This is the steered block between a delivery robot's kingpin and its front stub axle. Taking the kingpin's vertical axis at wheel-centre height as datum, it turns on a 12 mm sleeve in two polymer bushes, 14 mm outside and 16 mm deep with flanges 20 x 1 mm, between thrust faces 31 mm above and below; the 16 mm stub axle enters 20 mm from outboard, its collar seated 30 mm out, with a 4 mm pin across its groove 16 mm out and 8.1 mm below its middle; the 4.76 mm steering arm lies 24 mm up, with a 24 mm bore on the axis, M6 screws 23 mm out and 9 mm either side, and a 5 mm pin between them. The wheel's middle is 55.5 mm out and brings up to 1.3 kN upward, outdoors; 120 are needed a year.

A wheel force of 1.3 kN at 55.5 mm tips the block with 72 N m. The bushes go as far apart as the thrust faces allow: the body is 59.8 mm high, which leaves 0.2 mm of end play, and their middles stand 44 mm apart. Each then takes about 1.6 kN, or 8 MPa.

C45 bar, milled in four set-ups (from above, below, outboard and one side), suits 120 a year and holds a press fit. The block is 44 x 32 mm in plan. The stub axle's bore ends 2 mm short of the bush bore, so the two never meet.

On top, a 23.9 mm boss centres the steering arm and carries its side load, while the pin takes the torque and the screws only clamp. The screw holes stay 3.7 mm clear of the stub axle's bore. The cross pin's hole is drilled before that bore is cut, so the drill does not wander into an open side. Zinc plating keeps off rust.

CAD program (CadQuery, mm):

```python
"""Knuckle."""

import cadquery as cq

BOTH = (1, -1)

ARM_SEAT = 24
KNUCKLE_X = (-14, 30)
KNUCKLE_W = 32
KNUCKLE_R = 4
SLEEVE_LONG = 65
BUSH_FLANGE = (20, 1)
END_PLAY = 0.2
THRUST_RECESS = 1.5
THRUST_Z = SLEEVE_LONG / 2 - THRUST_RECESS
KNUCKLE_H = 2 * (THRUST_Z - BUSH_FLANGE[1]) - END_PLAY
BUSH_D = 14
STUB_D = 16
STUB_IN = 20
ARM_TAP = 14
LEAD_IN = 0.4
STUB_PIN = 4
STUB_PIN_X = 16
STUB_GROOVE = (12, 4.2)
ARM_PILOT = 24
PILOT_PLAY = 0.1
ARM_PIN = 5
ARM_PIN_DEPTH = 9
ARM_HOLES, ARM_PIN_HOLE = [(23, k * 9) for k in BOTH], (23, 0)
STUB_PIN_HOLE = (STUB_PIN_X, KNUCKLE_W / 2, -(STUB_GROOVE[0] + STUB_PIN) / 2 - 0.1)

block = (
    cq.Workplane("XY", origin=(sum(KNUCKLE_X) / 2, 0, -KNUCKLE_H / 2))
    .rect(KNUCKLE_X[1] - KNUCKLE_X[0], KNUCKLE_W)
    .extrude(ARM_SEAT + KNUCKLE_H / 2)
    .edges("|Z")
    .fillet(KNUCKLE_R)
)
pilot = cq.Workplane("XY").circle((ARM_PILOT - PILOT_PLAY) / 2).extrude(KNUCKLE_H / 2)

bush_bore = cq.Workplane("XY").circle(BUSH_D / 2).extrude(KNUCKLE_H / 2, both=True)
stub_bore = cq.Workplane("YZ", origin=(KNUCKLE_X[1], 0, 0)).circle(STUB_D / 2).extrude(-(STUB_IN + 1))
arm_seat = cq.Workplane("XY", origin=(0, 0, ARM_SEAT))
arm_holes = arm_seat.pushPoints(ARM_HOLES).circle(6 / 2).extrude(-ARM_TAP)
arm_pin_hole = (
    cq.Workplane("XY", origin=(0, 0, ARM_SEAT))
    .center(*ARM_PIN_HOLE)
    .circle(ARM_PIN / 2)
    .extrude(-ARM_PIN_DEPTH)
)
stub_pin_hole = cq.Workplane("XZ", origin=STUB_PIN_HOLE).circle(STUB_PIN / 2).extrude(KNUCKLE_W)

result = (
    block.union(pilot)
    .cut(bush_bore)
    .cut(stub_bore)
    .cut(arm_holes)
    .cut(arm_pin_hole)
    .edges("%CIRCLE")
    .filter(
        lambda e: abs(e.radius() - BUSH_D / 2) < 0.01
        or abs(e.radius() - STUB_D / 2) < 0.01 and e.Center().x > KNUCKLE_X[1] - 1
    )
    .chamfer(LEAD_IN)
    .cut(stub_pin_hole)
)
```
